- Links a linear actuator to the sliding sleeve of a water nozzle.
- Datum: the nozzle's axis, heights up from it, in mm.
- The sleeve has a flat rear face between radius 41 and 59, inside a rim of radius 62, with two M4 threads at height 52, 9 to each side. A tube of radius 41 runs back from it.
- The actuator's rod, 10 across, lies parallel to the axis at height 68. Its end stands 6 behind that face and has an M5 thread. The M5 screw's head, 8.5 across, sits in front.
- Load: 400 N, pushing and pulling.
- Constant spray.
- 40 a year.

The rod stops 6 mm behind the face, so a flat 6 mm plate fills that space with no bend or spacer. I cut it from 304, which needs no coating in the spray, and tumble it.

Pulling is the harder direction, because the plate then hangs on its two M4 screws with the rod 16 mm above them. The moment is 400 × 16 = 6.4 N m. Across the two 4.5 mm holes a 32 mm wide plate keeps 23 mm, and the stress is about 46 MPa. The lower edge, at height 44, clears the tube by 3 mm and gives the plate a heel to pry on. Each screw then sees about 600 N.

Above height 60 the sides taper toward the 5.5 mm hole for the rod's screw. At height 68 that screw's head just passes the rim of the sleeve, by 1.75 mm, so it can be undone from the front.

The part in build123d (millimetres):

```python
"""Sleeve lug."""

from build123d import *

Z = Vector(0, 0, 1)
SIDES = (-1, 1)  # left, right
CUT = Mode.SUBTRACT
CLEAR = {3: 3.4, 4: 4.5, 5: 5.5, 6: 6.6, 8: 9, 10: 11, 12: 13.5, 16: 18}  # ISO 273 medium, but M16 (not used here) is 0.5 wider


def both(*points):
    """Each point (x, ...) on the left and on the right."""
    return [(side * p[0], *p[1:]) for p in points for side in SIDES]


YOKE_T = 6
ACTUATOR_Y = 68
LUG_SCREWS = both((9, 52))


def outline(*corners, plane=Plane.XY):
    """A sketch through corners (u, v) or (u, v, radius)."""
    with BuildSketch(plane) as sketch:
        with BuildLine():
            Polyline(*[c[:2] for c in corners], close=True)
        make_face()
        for corner in corners:
            if len(corner) > 2:
                fillet(sketch.vertices().sort_by_distance((*corner[:2], 0))[0], corner[2])
    return sketch.sketch


def symmetric(*corners, plane=Plane.XY):
    """The same for an outline that is given by its right half, from the bottom up."""
    return outline(*corners, *[(-c[0], *c[1:]) for c in reversed(corners)], plane=plane)


def holes(d, places, reach=60):
    """Through holes along the z of each place."""
    with Locations(*places):
        Cylinder(d / 2, 2 * reach, mode=CUT)


with BuildPart() as lug:
    extrude(symmetric((16, LUG_SCREWS[0][1] - 8, 3), (16, 60), (9, ACTUATOR_Y + 9, 5)), amount=-YOKE_T, dir=Z)
    holes(CLEAR[4], LUG_SCREWS)
    holes(CLEAR[5], [(0, ACTUATOR_Y)])

result = lug.part
```
